Inside a robot's console something has to take a visitor's weight from the two end cheeks to the neck. The worst case is 200 N straight down on one cheek.

Datum: the robot's axis on the floor of the console's lower cover; y rearward. The cover's inside is about 285 mm wide and runs from y −138 to 106. The cheeks are 10 mm thick, with their inner faces at x ±138; each sends in M3 screws at y −103 and 72, 24.3 mm up, and above 30.6 mm a rim of theirs reaches inward.

Underneath, four spacers with M5 bolts stand at (±42, −40) and (±42, 44). Cables rise through a 36 mm hole at (0, −25) and must not chafe. Two M8 bolts with 13 mm heads, and then their key, pass from above at (±20, 30). A computer sits on top, on M3 standoffs at (±69, 0) and (±69, 94). 150 a year.

The load enters at two upright faces and leaves through a flat one, so a sheet with two flanges folded up is the direct shape. It is laser cut from 3 mm 5052 aluminium, which folds without cracking.

It is 275.4 mm across the flanges, 0.3 mm short of each cheek, and 216 mm deep, which covers the screws at both ends. The flanges are 30 mm high, just under the cheeks' rims.

With 200 N on one cheek, in the middle of its thickness, the floor bends at the bolts, 101 mm further in: 200 x 101 = 20 N m. Less its two holes the section is 205 mm wide: 20,200 / (205 x 3² / 6) = 66 MPa on average, against a yield near 190.

The cable hole is 44 mm, so cables bear on the cover's smaller hole and not on the metal. Holes of 15 mm pass the M8 bolts' heads and the key. Clinched nuts and standoffs give M3 threads that wear less than ones cut in the soft sheet.

The model, in OpenSCAD:

```openscad
// Console frame. It leads a visitor's weight from the cheeks into the neck.
//
// The origin is the middle of the frame's floor, halfway through the sheet: 6 ahead of the robot's axis and 1.5 above
// the cover's floor. z is up and y rearward. The console's own heights, such as HEAD_BOTTOM, count from the ground.

$fn = 96;
eps = 0.1;

CLEAR_5 = 5.5;  // clearance hole

function pair(x, y = 0) = [[x, y], [-x, y]];
function four(x, y, at = [0, 0]) = [for (j = [-1, 1], i = [1, -1]) [at[0] + i * x, at[1] + j * y]];
function moved_by(places, at) = [for (p = places) p + at];

HEAD_HALF = 148;
CHEEK_W = 10;
HEAD_WALL = 3;
HEAD_BOTTOM = 922;
HEAD_SEAM = 937;
HEAD_GAP = 0.3;
HEAD_BACK = 112;
TRIM_INSET = 6;
TRIM_W = 12;
FRAME_T = 3;
FRAME_W = 216;
FRAME_Y = -6;
FRAME_H = 30;
FRAME_HALF = HEAD_HALF - CHEEK_W - HEAD_GAP;
FRAME_Z = HEAD_BOTTOM + HEAD_WALL;
HEAD_PC_AT = [0, 47];
HEAD_PC_SCREWS = four(69, 47);
NECK_TRUNK = [0, -25];
COLUMN_Y = 30;
COLUMN_CORES = pair(20);
HEAD_SCREWS = four(42, 42, [0, 2]);
ACCESS_D = 15;
TRUNK_RELIEF = 44;
COLUMN_BOLTS = moved_by(COLUMN_CORES, [0, COLUMN_Y]);
CLINCH_HOLE_3 = 4.2;

// y, z of the screws along the console's lower edge, measured from its back
BASE_SCREWS = [for (far = [40, 215])
    [HEAD_BACK - far, HEAD_SEAM + HEAD_GAP + TRIM_INSET + TRIM_W / 2]];
FRAME_STANDOFFS = moved_by(HEAD_PC_SCREWS, HEAD_PC_AT);

// Round bosses or holes from z0 to z1.
module rounds(d, z0, z1, at = [[0, 0]]) {
    for (p = at)
        translate([p[0], p[1], z0])
            cylinder(d = d, h = z1 - z0);
}

// A rectangle from z0 to z1 with its lower corners rounded.
module trough(half, z0, z1, r) {
    hull() {
        for (x = [-1, 1])
            translate([x * (half - r), z0 + r])
                circle(r);
        translate([-half, z1 - 1])
            square([2 * half, 1]);
    }
}

// The floor and its two upright sides, bent with an inner radius of one thickness.
module folded(half, height, t, width) {
    rotate([90, 0, 0])
        linear_extrude(width, center = true)
            difference() {
                trough(half, -t / 2, height - t / 2, 2 * t);
                trough(half - t, t / 2, height - t / 2 + eps, t);
            }
}

module frame() {
    difference() {
        folded(FRAME_HALF, FRAME_H, FRAME_T, FRAME_W);

        for (hole = [
            [CLEAR_5, HEAD_SCREWS],
            [TRUNK_RELIEF, [NECK_TRUNK]],
            [ACCESS_D, COLUMN_BOLTS],
            [CLINCH_HOLE_3, FRAME_STANDOFFS]
        ])
            rounds(hole[0], -FRAME_T, FRAME_T, moved_by(hole[1], [0, -FRAME_Y]));

        for (side = [1, -1], p = BASE_SCREWS)
            translate([side * FRAME_HALF, p[0] - FRAME_Y, p[1] - FRAME_Z - FRAME_T / 2])
                rotate([0, 90, 0])
                    cylinder(d = CLINCH_HOLE_3, h = 3 * FRAME_T, center = true);
    }
}

frame();
```
